In a rover's arm, a reducer drives a cam and a rope drum on one axis, and this hub joins the three. Take the cam's face toward the reducer as datum. The reducer's output collar ends 6 mm in front of it, and from there a 15 mm shaft with a 5 mm key reaches 14 mm toward the cam. The key is 12 mm long, including its round ends. The cam pack is 6 mm thick, with a 25 mm bore and six M3 clearance holes on a 36 mm circle. Behind it, the drum's flange has a 25 mm recess, 2.5 mm deep, and six M3 threads on the same circle. Screw heads on the cam leave a 60 mm circle free. The drive gives 8 N m at its peak, and in a collision the reducer may pass 36 N m for a moment. Reducer and drum have their own bearings, so they must line up closely. Two hubs are needed a year.

Two shafts with their own bearings share this hub, so its bore and its outside must run true to each other. I turn both in one chucking. The pilot, just under 25 mm, goes through the cam and 2 mm into the drum's recess, and so centres all three.

The key sets the material. At 36 N m it pushes with 4,800 N on about 7 × 2 mm of keyway, or 340 MPa. That is beyond the yield of 6061, while 7075-T6 bears about 500.

The flange fills the 6 mm up to the reducer's collar and is 46 mm wide, enough for six countersunk M3 screws that clamp the stack. A 3 mm dowel on the same circle carries torque without slip; its hole is reamed with cam and drum in place. Between two screws, an M3 set screw reaches the shaft through the flange's edge and stops the hub from sliding.

CAD program (FreeCAD, mm):

```python
"""Cam hub."""

from math import cos, radians, sin
import FreeCAD as App
import Part
from FreeCAD import Vector

CLEAR = {3: 3.4, 4: 4.5, 5: 5.5, 10: 10.5}
SINK = 2.24  # head of ISO 10642, in diameters
LEAD_IN = 0.4
FIT = 0.016  # comes off a pilot that centres a reducer on its joint's bearings
KEYWAY = {12: (4, 7.8, 2.5), 14: (5, 9.3, 3), 15: (5, 9.8, 3)}  # DIN 6885 by shaft: width, reach in the hub, depth in the shaft
REDUCER_FACE = 11
OUTPUT_D = 15
CAGE_W = 120
CAM_Y = 37
CAM_FLANGE = 3
CAM_CORE = 2
CAM_COVER = 1
CAM_T = CAM_FLANGE + CAM_CORE + CAM_COVER
CAM_BORE, CAM_CIRCLE, CAM_HUB_D, CAM_SET_TURN, CAM_SET_L = 25, 36, 46, 150, 8
CAM_PILOT, CAM_DOWEL_D, CAM_DOWEL_TURN = 2, 3, 30  # the pilot goes so far past the cam into the drum's recess, and a dowel clocks the stack
Z = Vector(0, 0, 1)


def polar(radius, angle):
    return radius * cos(radians(angle)), radius * sin(radians(angle))


def circle_of(diameter, count, start=0):
    return [polar(diameter / 2, start + 360 * k / count) for k in range(count)]


def top(points, z):
    return [Vector(x, y, z) for x, y in points]


def drill(points, out, d, depth):
    """Cutters that go in from points on a face, against its outward direction."""
    return [Part.makeCylinder(d / 2, depth + 0.02, p + out * 0.01, -out) for p in points]


def countersink(points, out, d, depth):
    heads = [Part.makeCone(SINK * d / 2, d / 2, (SINK - 1) * d / 2, p, -out) for p in points]
    return drill(points, out, CLEAR[d], depth) + heads


def keyway(shaft, start, end):
    width, reach, _ = KEYWAY[shaft]
    return Part.makeBox(reach, width, end - start, Vector(0, -width / 2, start))


CAM_SCREWS, CAM_DOWEL = circle_of(CAM_CIRCLE, 6), polar(CAM_CIRCLE / 2, CAM_DOWEL_TURN)
HUB_DOWEL = CAM_DOWEL[0], -CAM_DOWEL[1]  # seen from the reducer
CAM_HUB_T = CAGE_W / 2 - REDUCER_FACE - CAM_Y - CAM_T
CAM_HUB_SCREW = Vector(*polar(OUTPUT_D / 2 + CAM_SET_L, CAM_SET_TURN), CAM_HUB_T / 2)


def hub_blank(flange):
    """A flange, and a pilot that goes through the cam."""
    bore, pilot, rim = OUTPUT_D / 2, (CAM_BORE - FIT) / 2, flange / 2
    end = -CAM_T - CAM_PILOT
    section = [
        (bore, end + LEAD_IN),
        (bore + LEAD_IN, end),
        (pilot - LEAD_IN, end),
        (pilot, end + LEAD_IN),
        (pilot, 0),
        (rim - LEAD_IN, 0),
        (rim, LEAD_IN),
        (rim, CAM_HUB_T - LEAD_IN),
        (rim - LEAD_IN, CAM_HUB_T),
        (bore + LEAD_IN, CAM_HUB_T),
        (bore, CAM_HUB_T - LEAD_IN),
    ]
    wire = Part.makePolygon([Vector(r, 0, z) for r, z in section + section[:1]])
    return Part.Face(wire).revolve(Vector(0, 0, 0), Z, 360)


def hub_holes(dowel):
    out = Vector(*polar(1, CAM_SET_TURN), 0)
    holes = [keyway(OUTPUT_D, -CAM_T - CAM_PILOT, CAM_HUB_T)]
    holes += drill([CAM_HUB_SCREW + out * CAM_SET_L], out, CLEAR[3], CAM_SET_L)
    holes += drill([CAM_HUB_SCREW], out, 3, CAM_SET_L + 1)
    holes += countersink(top(CAM_SCREWS, CAM_HUB_T), Z, 3, CAM_HUB_T)
    holes += drill(top([dowel], CAM_HUB_T), Z, CAM_DOWEL_D, CAM_HUB_T)
    return holes


hub = hub_blank(CAM_HUB_D)
for hole in hub_holes(HUB_DOWEL):
    hub = hub.cut(hole)

result = hub.removeSplitter()
Part.show(result)
```
